Floor of a toy's truck bed, under its electronics. Datum: ground z = 0, centreline x = 0, midway between axles y = 0, rear positive; mm.

- Chassis deck: z 61.5. One screw from above at (0, 73.7). Two 5.2 studs at (±22, −23) rise to z 63.1 and take the screws of the bed top's front ears.
- Bed top: rim at z 63.1, y −17.5 to 95, up to 43.5 each side, 1.8 thick. Screws from below at (±15.5, 84), seat z 85. Its tailgate has a notch for the switch's cover, open to the rim: top at z 78.8, 10.6 wide there and 12.2 at the rim. The cover's stem passes through it with its underside at z 72.7, and the floor closes the notch below the stem; inside the tailgate the cover's flange reaches down to z 71.4.
- Circuit board: underside z 70.5, 1.6 thick. Screws at (±26, 18), 2.9 locating holes at (±15.5, 36). A 16 wide neck runs to y 87.4 and carries a switch that is pushed sideways. A row of sockets at y 8.5 takes the plugs from above.
- Speaker: 28 diameter at (0, 55), face down, rim at z 65, held by the board; it sounds through the deck.
- Leads come up at y −2, x ±6, already fitted with plugs.
- 2.6 screws throughout. Make 50,000 a year.

The board, speaker and bed top all need a place on one floor, so I mould it in ABS, 1.6 mm thick, with their seats in the same piece.

A lip 2 mm high stands inside the bed top with 0.15 mm of play and lines it up. Two front ears fit over the deck's studs, so the floor is located before any screw goes in.

Two screw bosses and two pointed dowels carry the board. The neck is long, and a push on the switch would twist it, so a fork near its end holds it on both sides.

A ring seats the speaker over five slots, and the board then keeps it down. The lead slot is 16 mm wide and open to the front, so leads with plugs are laid in instead of threaded. Two wells lift the rear screws to z 85, where 8 mm screws reach the bed top.

CAD program (CadQuery, mm):

```python
"""Bed bottom."""

import math
import cadquery as cq

WALL, SKIN, RIB = 1.6, 1.8, 1.2
DRAFT, CORE_DRAFT = 1.0, 0.6
PLAY = 0.2
PILOT, CLEAR, BOSS_D, WELL_D, WELL_WALL = 2.1, 2.9, 5.4, 5.8, 1.4
DECK_Z = 61.5
BED_EARS, BED_MOUNT = [(x, -23) for x in (-22, 22)], (0, 73.7)  # holes over the deck's studs, and the hole for the deck screw
LEAD_Y = -1.8
LEAD_SLOT_W = 16
BED_RIM = DECK_Z + WALL
BED_BACK = ((0, 95, 63), (0, 1, 0.12))  # a plain tailgate
BED_FRONT = ((0, -17.5, 63), (0, -1, 0.02))
WAIST = ((40.5, 0, 63), (1, 0, 0.03))
BED_FACETS = [BED_FRONT, ((32.5, 2, 116), (1, 0.19, 0.26)), WAIST, BED_BACK]
HIP_FACETS = [((43.5, 15, 63), (1, 0.14, 0.035)), ((0, 14, 63), (0, -1, 0.02)), ((0, 94, 63), (0, 1, 0.45))]
POST_FACETS = [((33.8, 2, 116), (1, 0.19, 0.26)), ((0, 94.6, 63), BED_BACK[1]), ((0, 66, 63), (0, -1, 0.03))]
BED_EDGE_R = 1.5
EAR_R = 4.2
SPEAKER_Y = 55
SPEAKER_D = 28
SPEAKER_H = 5.5
GRILLE = (12, 19, 22, 19, 12)
GRILLE_SLOT = 2
GRILLE_PITCH = 3.8
SWITCH_Y = 81
SWITCH_TRAVEL = 3
SWITCH_BODY = (12.7, 6.7, 6.4)
CAP_STEM = (6.4, 5.5)
CAP_ROOM = 0.6
TAIL_SCREWS, TAIL_WELL_Z = [(x, 84) for x in (-15.5, 15.5)], 85  # from below, behind the chassis
BOARD_T = 1.6
BOARD_Z = 70.5
BOARD_TOP = BOARD_Z + BOARD_T
BOARD_SCREWS, BOARD_DOWELS = [(x, 18) for x in (-26, 26)], [(x, 36) for x in (-15.5, 15.5)]
NECK_W = 16
NECK_END = SWITCH_Y + SWITCH_BODY[2]
SWITCH_Z, SPEAKER_Z = BOARD_TOP + SWITCH_BODY[1] / 2, BOARD_Z - SPEAKER_H
SOCKET_Y = 8.5


def slope(angle):
    return math.tan(math.radians(angle))


def drafted(x0, x1, y0, y1, start, end, draft):
    """An oblong drawn at height start and extruded to end, narrowing by the draft."""
    inset = abs(end - start) * slope(draft)
    return (
        cq.Workplane("XY", origin=((x0 + x1) / 2, (y0 + y1) / 2, start))
        .rect(x1 - x0, y1 - y0)
        .workplane(offset=end - start)
        .rect(x1 - x0 - 2 * inset, y1 - y0 - 2 * inset)
        .loft(ruled=True)
    )


def peg(at, d, length, draft):
    """A round feature of diameter d at its top, which widens downwards by the draft."""
    return cq.Solid.makeCone(d / 2, d / 2 + length * slope(draft), length, cq.Vector(*at), cq.Vector(0, 0, -1))


def turned(points, at=(0, 0, 0)):
    """A section (r, z) revolved about the upright axis through a point."""
    return cq.Workplane("XZ", origin=at).polyline(points).close().revolve(360, (0, 0, 0), (0, 1, 0))


def faceted(facets, inset, z0, z1):
    """The body between z0 and z1 that lies behind all the facets and their mirror images."""
    body = cq.Workplane("XY", origin=(0, 0, z0)).box(200, 260, z1 - z0, centered=(True, True, False))
    for (x, y, z), (i, j, k) in facets:
        for side in (1, -1) if i else (1,):
            plane = cq.Plane(origin=(side * x, y, z), normal=(side * i, j, k))
            body = body.cut(cq.Workplane(plane).workplane(offset=-inset).rect(400, 400).extrude(200))
    return body


def dowel(at, d, length):
    """An upright locating pin with a pointed end."""
    return turned([(0, 0), (d / 2, 0), (d / 2 - 0.02, length - 0.8), (d / 2 - 0.45, length), (0, length)], at)


def bed_plan(z, inset=0.0):
    """The outline at height z of the bed top's body, set in by inset: sides, hips and posts."""
    upper, hips, posts = (faceted(facets, inset, z, z + 5) for facets in (BED_FACETS, HIP_FACETS, POST_FACETS))
    if not inset:
        upper, hips = (body.edges("not #Z").fillet(BED_EDGE_R) for body in (upper, hips))
        posts = posts.edges("not #Z").fillet(BED_EDGE_R / 2)
    return upper.union(hips).union(posts).faces("<Z").val().outerWire()


def ear(x, y):
    """A round-ended tongue ahead of the bed's front wall."""
    rear = BED_FRONT[0][1] + 1
    return (
        cq.Workplane("XY", origin=(0, 0, DECK_Z))
        .moveTo(x - EAR_R, rear)
        .lineTo(x - EAR_R, y)
        .threePointArc((x, y - EAR_R), (x + EAR_R, y))
        .lineTo(x + EAR_R, rear)
        .close()
        .extrude(WALL)
    )


def back(z):
    """The y of the tailgate at height z, set in by 0.1."""
    (_, y0, z0), (_, j, k) = BED_BACK
    return y0 - (k * (z - z0) + 0.1 * math.hypot(j, k)) / j


# the deck, and the lip that locates the bed top
part = cq.Workplane("XY").newObject([bed_plan(BED_RIM)]).toPending().extrude(-WALL)
inside = bed_plan(BED_RIM + 2, SKIN)
lip = inside.offset2D(-0.15, "intersection") + inside.offset2D(-0.15 - RIB, "intersection")
part = part.union(cq.Workplane("XY").newObject(lip).toPending().extrude(-2))

# screw wells, with room for screw and driver
for x, y in TAIL_SCREWS:
    part = part.union(peg((x, y, TAIL_WELL_Z), WELL_D + 2 * WELL_WALL, TAIL_WELL_Z - BED_RIM + 0.5, CORE_DRAFT))
    part = part.cut(peg((x, y, TAIL_WELL_Z - WELL_WALL), WELL_D, TAIL_WELL_Z - DECK_Z - WELL_WALL, CORE_DRAFT))
    part = part.cut(cq.Workplane("XY", origin=(x, y, TAIL_WELL_Z)).circle(CLEAR / 2).extrude(-WELL_WALL))

for x, y in BED_EARS:
    part = part.union(ear(x, y))
deck = cq.Workplane("XY", origin=(0, 0, DECK_Z))
part = part.cut(deck.pushPoints(BED_EARS).circle(BOSS_D / 2).extrude(WALL))
part = part.cut(deck.pushPoints([BED_MOUNT]).circle(CLEAR / 2).extrude(WALL))

# bosses for thread-forming screws, their cored holes with a lead-in
for x, y in BOARD_SCREWS:
    part = part.union(peg((x, y, BOARD_Z), BOSS_D, BOARD_Z - BED_RIM, CORE_DRAFT))
    part = part.cut(peg((x, y, BOARD_Z), PILOT + 0.1, BOARD_Z - BED_RIM, -CORE_DRAFT))
    part = part.cut(peg((x, y, BOARD_Z), PILOT + 0.7, 0.4, -45))
for x, y in BOARD_DOWELS:
    part = part.union(peg((x, y, BOARD_Z), CLEAR + 0.8, BOARD_Z - BED_RIM, CORE_DRAFT))
    part = part.union(dowel((x, y, BOARD_Z), CLEAR - PLAY, BOARD_T + 1))
part = part.union(peg((4.3, SOCKET_Y - 3, BOARD_Z), 2, BOARD_Z - BED_RIM, 2))  # backs the row of sockets

half, fork = NECK_W / 2 + 0.1, NECK_END - 3  # a fork takes the push on the switch
part = part.union(drafted(-half - RIB, half + RIB, fork - RIB / 2, fork + RIB / 2, BOARD_TOP + 1, BED_RIM, -CORE_DRAFT))
part = part.cut(drafted(-half, half, fork - 2, fork + 2, BOARD_Z, BOARD_TOP + 1, -5))

r = SPEAKER_D / 2 + 0.15
part = part.union(
    turned(
        [
            (r - 1.4, BED_RIM),
            (r + RIB, BED_RIM),
            (r + RIB - 0.1, SPEAKER_Z + 2.6),
            (r + 0.4, SPEAKER_Z + 2.6),
            (r + 0.03, SPEAKER_Z + 2),
            (r, SPEAKER_Z),
            (r - 1.4, SPEAKER_Z),
        ],
        (0, SPEAKER_Y, 0),
    )
)

# closes the notch under the switch cover
sill, top = SWITCH_Z - CAP_STEM[1] / 2 - CAP_ROOM, SWITCH_Z + CAP_STEM[1] / 2 + CAP_ROOM
notch = (CAP_STEM[0] + SWITCH_TRAVEL) / 2 + CAP_ROOM - 0.1
part = part.union(
    cq.Workplane("YZ")
    .polyline([(back(sill) - 1.5, BED_RIM), (back(BED_RIM), BED_RIM), (back(sill), sill), (back(sill) - 1.3, sill)])
    .close()
    .extrude(10, both=True)
    .intersect(drafted(-notch, notch, NECK_END + 2, BED_BACK[0][1] + 2, top, BED_RIM, -3))
)

# the slots under the speaker
for k, length in enumerate(GRILLE):
    y = SPEAKER_Y + (k - (len(GRILLE) - 1) / 2) * GRILLE_PITCH
    part = part.cut(cq.Workplane("XY", origin=(0, y, DECK_Z - 1)).slot2D(length, GRILLE_SLOT).extrude(WALL + 2))

# the leads are laid in from the front
y0, y1 = BED_FRONT[0][1] - 5, LEAD_Y + 3.5
part = part.cut(
    cq.Workplane("XY", origin=(0, (y0 + y1) / 2, DECK_Z - 1))
    .placeSketch(cq.Sketch().rect(LEAD_SLOT_W, y1 - y0).vertices().fillet(2))
    .extrude(BED_RIM + 3 - (DECK_Z - 1), taper=-DRAFT)
)

result = part
```
